The turning half of a helicopter's swashplate passes servo movement to the rotor blades. It spins with the mast at 1,500 rpm, slides along it and tilts 10 degrees every way. Twenty are needed each year.

All sizes start from the centre of tilt, on the axis of the 12 mm mast.
- A spherical bearing sits in the middle; its race is 22 mm across and reaches 3.5 mm above and below the centre.
- A ball bearing, 30 x 37 x 4 mm, joins the ring to the still half. Its upper face lies 6.5 mm below the centre.
- Four link balls stand at a radius of 24 mm, 90 degrees apart, level with the centre. Each has an M2.5 screw and seats 4 mm inside its ball's centre.

With all servos stalled the ring carries 206 N along the mast, in either direction. Neither bearing may work loose.

Everything here is concentric, so I turn it from 7075, with both bearing seats true to one axis, and then drill and tap it.

The upper part is 40 mm across and 8 mm high, which puts the four link seats at a radius of 20 mm. Their M2.5 holes are 7 mm deep and stop about 2 mm short of the bore. The race is pressed in from above, into a seat of 21.96 mm, until it meets a lip with a 20 mm bore. The 0.04 mm of interference holds it. Two M2 holes beside it take screws and washers, which lie 0.5 mm above the race and catch it if the press fit ever slips.

Below, a 30.01 mm seat carries the ball bearing against a 32 mm shoulder. The load also pulls the other way, so four M2 holes in the underside take a retaining ring.

The lower bore is 22.6 mm. At 10 degrees of tilt its edge stays about 3 mm from the mast.

CAD program (OpenSCAD, mm):

```openscad
/* Swash inner ring. */

$fn = 96;

INNER_R = 24;
SWASH_RACE = [-10.5, -6.5];
RETAINER_SCREWS_R = 13.2;
RACE_SCREWS_R = 12.9;
BALL_SEAT = 4;
TOP = 4;
eps = 0.01;

// A half section from steps [diameter, from, to] along the outside and along the bore.
function stepped(outside, inside) = [
    for (s = outside) for (z = [s[1], s[2]]) [s[0] / 2, z],
    for (i = [len(inside) - 1 : -1 : 0]) let (s = inside[i])
        for (z = [s[2], s[1]]) [s[0] / 2, z]
];

// The half section with a lead-in chamfer on each square outer corner.
function broken(section, size = 0.3) = let (n = len(section)) [
    for (i = [0 : n - 1])
        let (
            a = section[(i + n - 1) % n],
            p = section[i],
            b = section[(i + 1) % n],
            back = norm(p - a),
            on = norm(b - p),
            turn = cross(p - a, b - p) / (back * on)
        )
        each turn > 0.99 && min(back, on) > 2.5 * size
            ? [p + (a - p) * size / back, p + (b - p) * size / on]
            : [p]
];

SWASH_INNER = stepped(
    [[30.01, SWASH_RACE[0], SWASH_RACE[1]], [32, SWASH_RACE[1], -4], [2 * (INNER_R - BALL_SEAT), -4, TOP]],
    [[22.6, SWASH_RACE[0], -5], [20, -5, -3.5], [21.96, -3.5, TOP]]
);

module ball_screw_holes() {
    for (k = [0 : 3])
        rotate([0, 0, 90 * k])
            translate([INNER_R - BALL_SEAT + eps, 0, 0])
                rotate([0, -90, 0])
                    cylinder(d = 2.5, h = 7 + eps);
}

module retainer_screw_holes() {
    for (k = [0 : 3])
        rotate([0, 0, 45 + 90 * k])
            translate([RETAINER_SCREWS_R, 0, SWASH_RACE[0] - eps])
                cylinder(d = 2, h = 6.5 + eps);
}

// their washers keep the centre ball's race in
module race_screw_holes() {
    for (k = [0 : 1])
        rotate([0, 0, 45 + 180 * k])
            translate([RACE_SCREWS_R, 0, TOP - 5.5])
                cylinder(d = 2, h = 5.5 + eps);
}

difference() {
    rotate_extrude() polygon(broken(SWASH_INNER));
    ball_screw_holes();
    retainer_screw_holes();
    race_screw_holes();
}
```
